- Guards the tail of a wheel motor that sticks out of a field robot's leg, against mud, stones and crop.
- Datum: the leg's flat face and the motor's level axis.
- Motor: 132 mm across up to 76 mm from the face, then a 120 mm brake up to 101 mm, then a 58 mm encoder up to 114 mm.
- The leg has four tapped M5 holes, 88 mm to each side of the axis and 45 mm above and below it.
- Separate plates close the top and bottom. Cables come in through the top one.
- Room: up to 150 mm from the face, and 190 mm above the axis.
- It comes off with a hand tool to reach the brake's release.
- Carries no load but knocks. Made 160 times a year.

At 160 a year a pressed or moulded cover wouldn't repay its tool. One strip of 2 mm DC01, laser-cut and folded four times, makes three walls and both fixing flanges. It takes knocks, welds easily to the end plates, and is powder coated.

The channel is 150 mm wide outside, so 7 mm stays free on each side of the 132 mm motor. It is 124 mm deep, which leaves 8 mm behind the encoder, so a dent doesn't reach it at once. Its height is also 150 mm, centred on the axis.

The flanges turn outward, 24 mm a side, so all four screws are in plain view and reached straight on. Their 5.5 mm holes are 13 mm from the wall, room enough for a screw head beside the bend. The inside radius is 2 mm, equal to the sheet.

CAD program (CadQuery, mm):

```python
"""Motor cover. The leg's flat face is at x = -195, and the cover stands out from it toward -x; the motor's axis runs along x at y = 0, z = 390, with z up."""

import cadquery as cq

SKIN = 2
BEND_RADIUS = {SKIN: 2}
CLEAR = {3: 3.4, 4: 4.5, 5: 5.5, 6: 6.6, 8: 9, 10: 11, 12: 13.5, 16: 17.5}  # ISO 273 clearance holes
TYRE_R = 390
LEG_IN = -195
COVER_W = 150
COVER_DEPTH = 124
COVER_FLANGE = 24
COVER_SCREWS = [(y, TYRE_R + z) for y in (-88, 88) for z in (-45, 45)]

half, face, lip = COVER_W / 2, LEG_IN - COVER_DEPTH, COVER_W / 2 + COVER_FLANGE

# The folded section, with sharp corners
part = (
    cq.Workplane("XY", origin=(0, 0, TYRE_R - half))
    .polyline([
        (LEG_IN, -lip),
        (LEG_IN, SKIN - half),
        (face + SKIN, SKIN - half),
        (face + SKIN, half - SKIN),
        (LEG_IN, half - SKIN),
        (LEG_IN, lip),
        (LEG_IN - SKIN, lip),
        (LEG_IN - SKIN, half),
        (face, half),
        (face, -half),
        (LEG_IN - SKIN, -half),
        (LEG_IN - SKIN, -lip),
    ])
    .close()
    .extrude(COVER_W)
)

# Inside of the bends, then outside; the flange ends stay square
part = (
    part.edges("|Z")
    .filter(lambda e: face + SKIN / 2 < e.Center().x < LEG_IN - SKIN / 2 and abs(e.Center().y) < lip - 1)
    .fillet(BEND_RADIUS[SKIN])
)
part = (
    part.edges("|Z and (<X or >X)")
    .filter(lambda e: abs(e.Center().y) < lip - 1)
    .fillet(BEND_RADIUS[SKIN] + SKIN)
)

# Screw holes in the flanges
part = (
    part.copyWorkplane(cq.Workplane("YZ", origin=(LEG_IN, 0, 0)))
    .pushPoints(COVER_SCREWS)
    .circle(CLEAR[5] / 2)
    .cutBlind(-SKIN)
)

result = part
```
